This wall closes the front half of the lowest 220 mm of an outdoor oil tank, 1336 x 464 inside with R130 corners, and meets the rear half at the middle of both ends (500 a year). It stands on a 5 mm floor; on its top edge stand 3 mm plates, flush inside, and along the front a 1.75 mm corrugated sheet outside them; inside, a 15 mm frame meets it 175 above the floor, with 10 mm guide plates above that at 420 either side of the middle. It must stay tight at 0.43 bar, 0.3 for twice the relief valve's setting and 0.13 from the head, at which the corrugated sheet also pushes its top edge outward with 23 N a millimetre, while outside it meets 8 mm bracing plates at ±329, 10 to 80 up, a light label holder at one end, and at 35° round each corner a 10 mm bracket, 82 to 170 up, which a lifting strap 102 out pulls up with 7.7 kN.

The top edge decides the thickness. It has to carry 3 mm plate and 1.75 mm sheet side by side, 4.75 in all, so I use 5 mm plate in S235, which welds readily to everything around it.

The oil's pressure asks for less. Between the floor and the frame the wall spans 175, and even a strip that is only propped there bears 0.75 x 0.043 x 175² / 5² = 40 MPa. The 30 above the frame bear more, for they pass on the thrust of the corrugated sheet, which stands 1220 high under 0.041 MPa at its foot and 0.031 at its top: 1220 x (2 x 0.041 + 0.031) / 6 = 23 N a millimetre. That bends them with about 6 x (23 x 30 + 0.041 x 30² / 2) / 5² = 170 MPa, against the 235 at which S235 yields, so 4.3 mm would just hold. The strap's pull on the rounded corners is not worked out and needs a lifting test.

The blank is cut from plate and rolled at its two corners to R130 inside. Half a band lifts freely off the rolls, which a closed one would not. Its ends fall at the middle of the tank's short sides, so both upright seams lie on flat metal, 102 from where the corners begin. The wall has no holes, and its height is the full 220, so the floor and the corrugated wall both meet a plain edge.

The part in CadQuery (millimetres):

```python
"""Front tray wall."""

import cadquery as cq

CORNER_X, CORNER_Y = 538, 102
INSIDE_R = 130
BAND_R = 135
TRAY_H = 220


def half_tank(radius):
    return (
        cq.Workplane("XY")
        .box(2 * (CORNER_X + radius), CORNER_Y + radius, TRAY_H, centered=(True, False, False))
        .edges("|Z and >Y")
        .fillet(radius)
    )


result = half_tank(BAND_R).cut(half_tank(INSIDE_R))
```
